The deck of a robot closes its shell against rain, on a rubber gasket. The shell's skirt is only 2 mm aluminium sheet, so something inside its top edge must take the gasket and the 32 M4 deck screws. From the centre, and mirrored into all four quarters, the skirt's inside has corners at (523, 339), (439, 423), (331, 423) and (221, 313). The screws are at y = 305 with x = 0, 102 and 204; at x = 515 with y = 0, 101, 202 and 303; and at (410, 415) and (306, 387). They reach 7 mm below the gasket, and the deck comes off for repairs throughout the robot's life. The part is welded to the skirt. The robot is too heavy already, so grams count here. One per robot, 100 a year.

Threads that are used again and again in aluminium need depth, so the ring is 6 mm thick, one and a half diameters of M4. It is 5052-H32 like the skirt, so the two weld well.

A plain ring wide enough to surround every thread would be 16 mm wide all the way. I make it 8 mm wide and give each screw a lug of 8 mm radius, blended in with 3 mm fillets. The outline is about 3.8 m long, so the missing 8 × 6 mm section saves close to half a kilogram, less the lugs.

It is laser-cut in one piece, which keeps the gasket's face free of joints. Welding pulls a ring this slender out of place, so the 32 threads are drilled and tapped afterwards, in a jig that follows the ring's edge, and slots in the deck take up the error.

The part in build123d (millimetres):

```python
"""Rim."""

import math
from build123d import *

LENGTH = 1050
WIDTH = 850
WAIST_X, WAIST_Y = 220, 315
LOBE_CUT = 85
SHEET_T = 2
RIM_T, RIM_W, RIM_LUG_R = 6, 8, 8
EDGE_IN = 10
WAIST_PITCH = 102
END_PITCH = 101
LOBE_SCREW_X = 410
NOTCH_SCREW_X = 306


def four_ways(points):
    return sorted({(a * x + 0, b * y + 0) for x, y in points for a in (-1, 1) for b in (-1, 1)})


def half_outline(inset=0):
    """The left half of the bow tie, from the front round to the rear."""
    k, notch = inset * math.tan(math.radians(22.5)), WIDTH / 2 - WAIST_Y
    front = [(LENGTH / 2 - inset, WIDTH / 2 - LOBE_CUT - k), (LENGTH / 2 - LOBE_CUT - k, WIDTH / 2 - inset),
             (WAIST_X + notch + k, WIDTH / 2 - inset), (WAIST_X + k, WAIST_Y - inset)]
    return front + [(-x, y) for x, y in reversed(front)]


def bow_tie(inset, radius):
    with BuildSketch() as outline:
        Polygon(*half_outline(inset), *[(-x, -y) for x, y in half_outline(inset)], align=None)
        fillet(outline.vertices(), radius)
    return outline.sketch


def holes(places, diameter, z=0, depth=None):
    """Holes along z, to a depth from the face at z, or right through."""
    with Locations(*[(x, y, z) for x, y in places]):
        Hole(diameter / 2, depth)


NOTCH_SCREW_Y = NOTCH_SCREW_X + WAIST_Y - WAIST_X - round(EDGE_IN * math.sqrt(2))
DECK_SCREWS = four_ways([(k * WAIST_PITCH, WAIST_Y - EDGE_IN) for k in range(3)] + [(LENGTH / 2 - EDGE_IN, k * END_PITCH) for k in range(4)]
                        + [(LOBE_SCREW_X, WIDTH / 2 - EDGE_IN), (NOTCH_SCREW_X, NOTCH_SCREW_Y)])


def rim_opening():
    """What the rim and its gasket leave open: each deck screw has a lug."""
    with BuildSketch() as opening:
        add(bow_tie(SHEET_T + RIM_W, 5))
        with Locations(*DECK_SCREWS):
            Circle(RIM_LUG_R, mode=Mode.SUBTRACT)
        fillet(opening.vertices().filter_by(lambda v: any(math.dist((v.X, v.Y), at) < RIM_LUG_R + 0.1 for at in DECK_SCREWS)), 3)
    return opening.sketch


with BuildPart() as rim:
    extrude(bow_tie(SHEET_T, 3), RIM_T)
    extrude(rim_opening(), RIM_T, mode=Mode.SUBTRACT)
    holes(DECK_SCREWS, 4)

result = rim.part
```
